Design the core of a toy bird's head, 400 a year, which claps the beak as the toy rolls. Positions are in mm from the pivot. Two plates are glued to its faces, located by 4 mm dowels through it at 89.5 ahead, 22 up and at 25.5 ahead, 28 up. Between the plates stands a neck 35 thick, with an arc of radius 15 behind the pivot and an upright crest 10.5 ahead of it, flat from 8 to 18 up. A slope leaves the arc at a tangent and climbs forward at 30° to the crest; ahead of the crest the neck's top is 3 up. A rod with a dome of radius 7 rises 19.5 ahead, its top going from 3.5 to 12.5 up. It should lift the head about 21°, after 1 to 2 mm of free travel. The head falls shut by its weight onto a flat 16.5 up, 70 to 82 ahead. Lifted by hand, it must stop on the crest at 30°. Forced, it meets 470 N at the rod and 580 N at the crest. It must be light, and leave no finger gap behind the neck.

Maple takes the rod's blows and both stops. The piece is 37.5 mm thick, so the plates clear the neck by 1.25 mm each side. All its shape lies in one flat outline, so a router cuts it from planed board in one set-up, together with the dowel holes.

The block over the rod has its underside 5 mm above the pivot, which gives 1.5 mm of free travel before the lift and a knock when the beak shuts. The block's rear face is sloped so that it lies flat on the upright crest at 30°, and spreads the 580 N over a face instead of an edge. Behind the pivot, the heel follows the neck's arc 1 mm clear, too tight for a finger.

Between the block and the beak's tip the core is hollowed up under the crown. Wood there is far ahead of the pivot, so removing it saves the most lifting effort.

The part in CadQuery (millimetres):

```python
"""Head spacer, its outline in XY as seen from the side: x runs backward and y up, and the pivot is at EYE, not at the origin."""

import math
import cadquery as cq

GLUE = 0.1  # room on the diameter of a glued dowel
BODY_T = 35
HEAD_GAP = 1.25  # between the neck and each head side
SPACER_T = BODY_T + 2 * HEAD_GAP
EYE = (19.5, 141)  # the head's pivot
MOUTH = 157.5  # height at which the spacer claps on the lower beak
PALATE = 146  # height of the spacer's underside over the rod
NAPE_R = 15
NAPE_TO = 60
NAPE_GAP, HEEL_R = 1, 1.5  # the spacer's heel slides round the nape, too close for a finger
CREST_X = 9  # the neck's upright face inside the head, which is the open stop
GAPE = 30  # degrees at which the spacer meets the crest
DOWELS = [(-70, 163), (-6, 169)]  # they locate the head sides on the spacer
DOWEL_D = 4


def from_eye(radius, angle):
    return EYE[0] + radius * math.cos(math.radians(angle)), EYE[1] + radius * math.sin(math.radians(angle))


def ramp(x, gap=0):
    """Height of the slope from the nape up to the crest, or of a face that lies gap over it."""
    angle = math.radians(NAPE_TO)
    return EYE[1] + (NAPE_R + gap - (x - EYE[0]) * math.cos(angle)) / math.sin(angle)


def stop_face(y):
    """The x of the spacer's face that lies flat on the crest when the beak gapes."""
    gape = math.radians(GAPE)
    return EYE[0] + (CREST_X - EYE[0]) / math.cos(gape) - (y - EYE[1]) * math.tan(gape)


HEAD = [
    (-87.5, 150.5, 4), (-59, 160, 55), (-23.5, 148.5, 60),  # tip and edge of the upper beak
    (-1, 125.5, 50), (39.5, 119.5, 17), (34, 154.5, 30),  # cheek
    (9.5, 175.5, 95), (-24.5, 186, 60), (-59.5, 179.5, 85), (-79.5, 164.5, 20),  # crown and ridge
]
THROAT = [  # what the spacer lacks of the head's outline
    (-75, 152, 0), (-66, MOUTH, 10), (-55, MOUTH, 1.5),  # face that claps
    (-68, 168.5, 5), (-38.5, 181, 70), (-16.5, 179, 5),  # hollow, for a light beak
    (-12, PALATE, 3), (stop_face(PALATE), PALATE, 1),  # block that the rod lifts, bare and waxed below
    (stop_face(160), 160, 5), (8, ramp(8, NAPE_GAP), 5),  # room for the crest
    (*from_eye(NAPE_R + NAPE_GAP, NAPE_TO), HEEL_R), (*from_eye(2 * NAPE_R, NAPE_TO), 0),  # heel
    (50, 110, 0), (-75, 110, 0),
]


def outline(corners):
    """Closed outline through corners (x, y, radius), each rounded to its radius."""
    wire = cq.Workplane("XY")
    for i, (x, y, radius) in enumerate(corners):
        corner = cq.Vector(x, y)
        back = (cq.Vector(*corners[i - 1][:2]) - corner).normalized()
        ahead = (cq.Vector(*corners[(i + 1) % len(corners)][:2]) - corner).normalized()
        half = back.getAngle(ahead) / 2
        start = corner + back * (radius / math.tan(half))
        wire = wire.lineTo(start.x, start.y) if i else wire.moveTo(start.x, start.y)
        if radius:
            middle = corner + (back + ahead).normalized() * (radius / math.sin(half) - radius)
            end = corner + ahead * (radius / math.tan(half))
            wire = wire.threePointArc((middle.x, middle.y), (end.x, end.y))
    return wire.close()


spacer = (
    outline(HEAD).extrude(SPACER_T / 2, both=True)
    .cut(outline(THROAT).extrude(SPACER_T, both=True))
    .edges("|Z").edges(">X").fillet(HEEL_R)
)

result = (
    spacer.faces(">Z").workplane(origin=(0, 0, 0))
    .pushPoints(DOWELS).hole(DOWEL_D + GLUE)
)
```
